- Takes the drive from a coreless motor to the first wheel of a servo's gear train.
- Motor shaft: 0.8 diameter, ground up to 0.01 under size. It ends 1.3 above the motor's face, and the bearing nose fills the first 0.5.
- Wheel: 14 teeth, module 0.3, 25°, profile shift −0.6, on an axis 2.97 away, from 0.9 to 1.3 above the motor's face. Ratio 14:6.
- The motor goes in from below, so this part must pass a 3.0 hole.
- 1.25 mN m at stall; 52,000 rpm; greased.
- 1,500 a year.

Six leaves follow from the ratio. A profile shift of 0.5 suits the centre distance and leaves a root of 1.35 mm round the bore. The tip is 2.57 mm across and passes the hole.

The load is small: 1.25 mN m on a base radius of 0.82 mm is 1.5 N. Tempered 42CrMo4 carries that without a hard case. It also suits the press fit. The bore is reamed to 0.78 mm, which is 0.01 to 0.02 mm tight. That stretches the thin ring past its elastic limit, where a hardened one could crack.

The blank is turned and then hobbed. It is 0.6 mm long and sits flush with the shaft's end, so it covers the wheel's face and stays 0.2 mm off the motor's nose. Chamfers of 0.1 mm break the ends of the leaves, and a countersink leads the shaft in.

The part in CadQuery (millimetres):

```python
"""Motor pinion; z = 0 is its lower end, 0.7 above the motor's face."""

import math
import cadquery as cq

MODULE, PRESSURE_ANGLE, BACKLASH, ROOT_ROUND = 0.3, 25, 0.01, 0.07
PINION = (6, 0.5, 2.57)
TOOTH_END = 0.1
PINION_Z = (13.45, 14.05)
MOTOR_PRESS = 0.78  # the motor pinion's reamed bore, for a shaft that is ground up to 0.01 under size


def involute(angle):
    return math.tan(angle) - angle


def polar(radius, degrees):
    angle = math.radians(degrees)
    return radius * math.cos(angle), radius * math.sin(angle)


def root_d(gear):
    return MODULE * (gear[0] - 2.5 + 2 * gear[1])


BORE_LEAD = 0.1


def gear_outline(gear, tip_d):
    """Involute teeth, the first one on +x."""
    teeth, shift, _ = gear
    alpha = math.radians(PRESSURE_ANGLE)
    base, tip, root = MODULE * teeth / 2 * math.cos(alpha), tip_d / 2, root_d(gear) / 2
    foot = root + ROOT_ROUND

    def flank(radius, middle, side):
        half = (math.pi / 2 + 2 * shift * math.tan(alpha) - BACKLASH / MODULE) / teeth + involute(alpha) - involute(math.acos(base / max(radius, base)))
        return polar(radius, middle + side * math.degrees(half))

    radii, step = [base + (tip - base) * t for t in (0, 0.15, 0.5, 1)], 360 / teeth
    outline = cq.Workplane("XY").moveTo(*flank(base, 0, -1))
    for k in range(teeth):
        at = k * step
        outline = (
            outline.spline([flank(r, at, -1) for r in radii[1:]], includeCurrent=True)
            .threePointArc(polar(tip, at), flank(tip, at, 1))
            .spline([flank(r, at, 1) for r in radii[-2::-1]], includeCurrent=True)
            .lineTo(*flank(foot, at, 1))
            .threePointArc(polar(root, at + step / 2), flank(foot, at + step, -1))
            .lineTo(*flank(base, at + step, -1))
        )
    return outline.close()


def make_pinion():
    length, tip_d = PINION_Z[1] - PINION_Z[0], PINION[2]
    blank = cq.Workplane("XY").circle(tip_d / 2).extrude(length).faces("|Z").edges().chamfer(TOOTH_END)
    leaves = gear_outline(PINION, tip_d + 0.01).extrude(length)
    return (
        blank.intersect(leaves)
        .faces("<Z")
        .workplane(origin=(0, 0, 0))
        .cskHole(MOTOR_PRESS, MOTOR_PRESS + 2 * BORE_LEAD, 90)
    )


result = make_pinion()
```
